- First wheel after the motor in a small servo: it takes the motor's speed down 3.7:1 and passes the torque to a steel pinion on its own axis.
- Datum: top face of the next wheel, which lies just below.
- Motor pinion: brass, 10 teeth, module 0.3, shift +0.4, teeth from 0.15 to 2.55 up; centre distance 7.05 mm.
- Roof at 3.05 up, with pin seats that hang down from it to 2.3 up.
- Steel pinion on the axis: ends in 9 short tooth stubs, 2.92 mm across and 2.22 at the root, made as long as this wheel is thick.
- Up to 27,500 rpm at the motor; 5.5 mN m when stalled.
- Noise counts, and so does quick reversing. 0 to 60 °C.
- 20,000 a year.

The motor's 5.5 mN m at a 1.5 mm pitch radius is only 3.7 N on the teeth, but the wheel turns at 7,400 rpm. That suits acetal: light to reverse, quiet against brass, and strong enough. With that load at a tooth's tip I estimate 44 MPa at its root, so a stall in a warm case is what to test.

The ratio and centre distance give 37 teeth. Their shift of −0.4 balances the pinion's +0.4. The teeth are thinned by 0.06 mm, since a moulded wheel varies more than a cut one.

It is moulded straight round the pinion's nine stubs. They key it in turning with under 5 MPa on the plastic, and no pressing is needed. The wheel stays a plain solid disc, which shrinks evenly.

CAD program (CadQuery, mm):

```python
"""Wheel A. Its underside is z = 0, which lies 0.35 above the top face of the next wheel, the brief's datum."""

import math
import cadquery as cq

MESH_A = (0.3, 10, 37, 0.4)
MESH_B = (0.3, 9, 38, 0.45)
MOULDED_BACKLASH = 0.06
STUB_DEPTH = 0.35
WHEEL_A_FACE = 1.6


def toward(centre, distance, angle):
    return (centre[0] + distance * math.cos(math.radians(angle)), centre[1] + distance * math.sin(math.radians(angle)))


def pinion_of(mesh):
    return mesh[0], mesh[1], mesh[3]


def wheel_of(mesh):
    return mesh[0], mesh[2], -mesh[3]


def tip_d(module, count, shift):
    return module * (count + 2 + 2 * shift)


def root_d(module, count, shift):
    return module * (count - 2.5 + 2 * shift)


def stub_d(mesh):
    return root_d(*pinion_of(mesh)) + 2 * STUB_DEPTH


def teeth(module, count, shift, backlash=0.0):
    """The outline of a spur gear of 20 degrees with a tooth on +x."""
    angle, pitch_r = math.radians(20), module * count / 2
    base_r, root_r, tip_r = pitch_r * math.cos(angle), root_d(module, count, shift) / 2, tip_d(module, count, shift) / 2
    thickness = module * (math.pi / 2 + 2 * shift * math.tan(angle)) - backlash
    start_r, step = max(base_r, root_r), 360 / count
    mid_r = (start_r + tip_r) / 2

    def half(r):
        roll = math.acos(min(base_r / r, 1))
        return math.degrees(thickness / (2 * pitch_r) + math.tan(angle) - angle - math.tan(roll) + roll)

    def at(r, turn):
        return toward((0, 0), r, turn)

    gear = cq.Workplane("XY").moveTo(*at(root_r, -half(start_r)))
    for turn in (k * step for k in range(count)):
        if start_r > root_r:
            gear = gear.lineTo(*at(start_r, turn - half(start_r)))
        gear = (
            gear.threePointArc(at(mid_r, turn - half(mid_r)), at(tip_r, turn - half(tip_r)))
            .threePointArc(at(tip_r, turn), at(tip_r, turn + half(tip_r)))
            .threePointArc(at(mid_r, turn + half(mid_r)), at(start_r, turn + half(start_r)))
        )
        if start_r > root_r:
            gear = gear.lineTo(*at(root_r, turn + half(start_r)))
        gear = gear.threePointArc(at(root_r, turn + step / 2), at(root_r, turn + step - half(start_r)))
    return gear.close()


mesh = MESH_A
face = WHEEL_A_FACE
on = MESH_B
press = 0
backlash = MOULDED_BACKLASH

# The pinion's teeth, turned down to the stub's outside
stub = (
    teeth(*pinion_of(on))
    .extrude(face)
    .intersect(cq.Workplane("XY").circle((stub_d(on) - press) / 2).extrude(face))
)

result = teeth(*wheel_of(mesh), backlash).extrude(face).cut(stub)
```
